Round the camera window of a toy drone the buyer wants a bright metallic rim, which also covers the window's edge; 200,000 are needed a year. It sits in a round step in the black ABS camera pod, 14.5 mm across and 0.8 mm deep, whose floor is level with the front of the window, a 13.4 mm disc with a flat 6.25 mm below the centre. Below that flat an opening 2.2 mm wide, from 6.2 mm below the centre to the step's wall, runs 1.5 mm back into the pod, and the pod's outer lip stands 1.2 mm ahead of the step's floor and takes the knocks.

A bright ring shows every mark, so the main question is where the plastic enters the mould. I put the gate on the end of a tab behind the ring. The tab is 1.8 mm wide and 1.5 mm long, passes the window's flat with 0.1 mm to spare and ends inside the pod, where the gate's stub is out of sight. It also sets which way round the ring goes.

The ring is 14.4 mm outside and 12.0 mm inside, so it covers 0.7 mm of the window's round edge and 0.25 mm at the flat. The flat sets the bore: the ring has 0.05 mm of play in its step and the window 0.1 mm in its recess, which leaves the flat covered by 0.1 mm at worst. A 12.4 mm bore would cover the flat by only 0.05 mm, and the same play could open a gap of 0.1 mm to view. The ring is 1 mm thick: it stands 0.2 mm out of its step, but stays 0.2 mm behind the pod's lip. A 0.15 mm chamfer breaks the front edges. ABS takes chrome plating well and costs less than a turned metal ring at this volume.

The model, in build123d:

```python
"""Bezel ring, drawn lying on its back: z = 0 is the step's floor, +z points ahead out of the pod and -y points down."""

from build123d import *

DRAFT = 1.0
RING_D = 14.4
BORE_D = 12.0  # covers the window's flat, 6.25 below the centre, whatever the play
RING_T = 1.0
TAB_R = 6.35
TAB_W = 1.8
TAB_L = 1.5

with BuildPart() as ring:
    with BuildSketch():
        Circle(RING_D / 2)
        Circle(BORE_D / 2, mode=Mode.SUBTRACT)
    extrude(amount=RING_T)
    chamfer(ring.edges().group_by(Axis.Z)[-1], 0.15)
    # A tab reaches through the pod's front and carries the gate, whose stub stands free inside
    with BuildSketch():
        Circle(RING_D / 2)
        with Locations((0, -TAB_R)):
            Rectangle(TAB_W, RING_T, align=(Align.CENTER, Align.MAX), mode=Mode.INTERSECT)
    extrude(amount=-TAB_L, taper=DRAFT)

result = ring.part
```
